- The load skip of a toy dumper: a child fills it with sand and tips it forward with a finger.
- Datum: hinge axis at mid-width; x forward, z up, in mm.
- Hinge: 3 mm pin through two chassis lugs whose inner faces are 29 apart.
- At rest it lies on a bar with its top at z -2.3, x -18.7 to -16.6. Tipped, it is caught by a bar with its top at z -2.7, x 4.8 to 7.8.
- Front tyres: 31 across, centred at x -7.5, z -10; 43 between their inner faces.
- It holds at least 15 cm³. Tipped, the sliding surface falls at 35° or more. It stays at both ends by its own weight.
- Behind it is a steering wheel, 14 across, at x -55.8, z 21.8, 12.5 right of centre. The skip swings ±30° about an upright axis at x -30 and must clear it.
- Room: 70 wide, up to z 39, forward to x 32.
- Load: 133 N down on the highest edge.
- 100,000 a year.

Weight has to hold the skip at both ends, which favours a dense metal. It is die-cast in zinc with an even 1.2 mm wall and enamelled.

A full-width box would have to stay above the tyres, whose tops are at z 5.5. So a trough, 36.4 mm wide at the top, goes down between them to z -2.3, and two shallow wings spread above the tyres. Together they hold more than 20 cm³. The pouring face rises at 39°; after 80° of tipping it falls at 41°.

The flat trough bottom lies on the rear bar. Two lugs, 2.2 mm thick and 28.8 mm over their outsides, take the pin in 3.2 mm holes. Their front edges are cut at the tipping angle, so they land flat on the front bar.

A 1.8 mm bead stiffens the rim and leaves no thin edge. The raised rear guard gives the finger its hold. It leans over the inside, so the skip lies at 45° in the die to free the core.

The model, in CadQuery:

```python
"""Skip."""

from math import cos, radians, sin, tan
import cadquery as cq

TIP = 80
DRAFT = 2
CORNER = 0.5
GUARD_OUT = 30
NOSE_IN = 14.5
EYE_R = 2.7
PIN_HOLE = 3.2
KNEE, BROW = (-46.8, 14.8, 20.1), (-38.9, 17.7, 28.7)
SHOULDER, HEEL, LIP = (-32.2, 30.3, 19), (-32.2, 29.7, 6.7), (18, 30.3, 16.2)
SKIP_WALL, SKIP_R, BEAD_R = 1.2, 1.7, 0.9
RIM = [(18, 30.1, 16.6), (-32.1, 30.1, 19), (-39, 17.5, 28.3)]  # centre line of the bead
RIM_R = 1.2
TROUGH_HALF, TROUGH_SLOPE, TROUGH_OFF = 18.2, 39, 3.6
TROUGH_LOW, TROUGH_STEP, TROUGH_DRAFT = -2.3, 1, 4
CHUTE = (
    cq.Workplane("XY")
    .transformed(rotate=(0, 180 - TROUGH_SLOPE, 0))
    .workplane(offset=-TROUGH_OFF)
)  # outside of the pouring face
EAR_OUT, EAR_T = NOSE_IN - 0.1, 2.2


def cross_hole(x, z, d):
    return cq.Workplane("XZ").center(x, z).circle(d / 2).extrude(GUARD_OUT, both=True)


def leaning(y, z, angle=DRAFT):
    """A side plane through (y, z) that leans outward as it rises; it faces +y."""
    normal = (0, cos(radians(angle)), -sin(radians(angle)))
    return cq.Workplane(cq.Plane((0, y, z), (1, 0, 0), normal))


def facet(a, b, c):
    """The plane through three corners; it faces the side from which they run anticlockwise."""
    a, b, c = cq.Vector(*a), cq.Vector(*b), cq.Vector(*c)
    return cq.Workplane(cq.Plane(a, b - a, (b - a).cross(c - a)))


def right(point):
    return (point[0], -point[1], point[2])


def rounded(planes, inset):
    """The skin of the symmetric body behind the planes, with rounded edges."""
    core = cq.Workplane("XY").box(120, 40, 80, centered=(True, False, True))
    for plane in planes:
        core = core.cut(plane.workplane(offset=-SKIP_R).rect(400, 400).extrude(400))
    core = core.mirror("XZ", union=True).solids()
    skins = core.shell(SKIP_R - inset).shells().vals()
    return max(skins, key=lambda skin: skin.Area())


def hopper(inset):
    """The skip's wide tray and deep trough, with rounded edges: its outside, or with an inset the room in it."""
    back, floor = facet(KNEE, HEEL, right(HEEL)), facet(HEEL, LIP, right(LIP))
    tray = rounded(
        [
            back,
            floor,
            facet(KNEE, right(BROW), BROW),
            facet(KNEE, BROW, SHOULDER),
            facet(KNEE, SHOULDER, HEEL),
            facet(HEEL, SHOULDER, LIP),
        ],
        inset,
    )
    trough = rounded(
        [
            back.workplane(offset=-TROUGH_STEP),
            facet(HEEL, right(LIP), LIP).workplane(offset=3 * SKIP_R),
            CHUTE,
            cq.Workplane(cq.Plane((0, 0, TROUGH_LOW), (1, 0, 0), (0, 0, -1))),
            leaning(TROUGH_HALF, LIP[2], TROUGH_DRAFT),
        ],
        inset,
    )

    def on_both(edge):
        """Whether an edge runs where the tray and the trough meet."""
        middle = cq.Vertex.makeVertex(*edge.positionAt(0.5).toTuple())
        return middle.distance(tray) < 1e-3 and middle.distance(trough) < 1e-3

    return (
        cq.Workplane(obj=cq.Solid.makeSolid(tray))
        .union(cq.Workplane(obj=cq.Solid.makeSolid(trough)))
        .edges()
        .filter(on_both)
        .fillet(0.8 if inset else CORNER)
    )


def over_rim(lift=0, lip_fall=1):
    """All that lies above the centre line of the skip's rim; ahead of the lip it falls at the slope lip_fall."""
    line = [(x, z + lift) for x, _, z in RIM]
    (x0, z0), (x1, z1), far = line[0], line[-1], 70
    points = [
        *line,
        (x1 - far, z1 + far),
        (x0 + 2 * far, z1 + far),
        (x0 + 2 * far, z0 - far),
        (x0 + far / lip_fall, z0 - far),
    ]
    return cq.Workplane("XZ").polyline(points).close().extrude(far, both=True)


def ear():
    """The skip's left hinge lug; its front edge lands on the nose bar when the skip is tipped."""
    r, reach = EYE_R, 4 * EYE_R
    side_view = (
        cq.Workplane("XZ")
        .transformed(rotate=(0, 0, TIP))
        .moveTo(reach, -r)
        .lineTo(0, -r)
        .threePointArc((-r * cos(radians(45)), -r * sin(radians(45))), (-r, 0))
        .lineTo(-r, reach)
        .lineTo(r, reach)
        .lineTo(r, r)
        .lineTo(reach, r)
        .close()
        .extrude(-2 * EAR_OUT)
    )
    # the lug thins from its root in the wall of the chute
    blade = (
        CHUTE.workplane(offset=-SKIP_WALL / 2)
        .center(0, EAR_OUT - EAR_T / 2)
        .rect(60, EAR_T)
        .extrude(10, taper=DRAFT)
    )
    return side_view.intersect(blade)


def bead():
    """The round bead along the rim."""
    corners = [cq.Vector(*p) for p in (*RIM, *map(right, RIM[::-1]))]
    arcs = []
    for i, corner in enumerate(corners):
        u = (corners[i - 1] - corner).normalized()
        v = (corners[(i + 1) % len(corners)] - corner).normalized()
        half = u.getAngle(v) / 2
        middle = corner + (u + v).normalized() * (RIM_R / sin(half) - RIM_R)
        arcs.append((corner + u * (RIM_R / tan(half)), middle, corner + v * (RIM_R / tan(half))))
    edges = []
    for i, arc in enumerate(arcs):
        edges.append(cq.Edge.makeLine(arcs[i - 1][2], arc[0]))
        edges.append(cq.Edge.makeThreePointArc(*arc))
    path = cq.Wire.assembleEdges(edges)
    return cq.Workplane("ZX", origin=arcs[-1][2].toTuple()).circle(BEAD_R).sweep(path)


def make_skip():
    lug = ear()
    return (
        hopper(0)
        .union(lug)
        .union(lug.mirror("XZ"))
        .cut(hopper(SKIP_WALL))
        .cut(over_rim(0.85 * BEAD_R, lip_fall=20))
        .union(bead())
        .cut(cross_hole(0, 0, PIN_HOLE))
    )


result = make_skip()
```
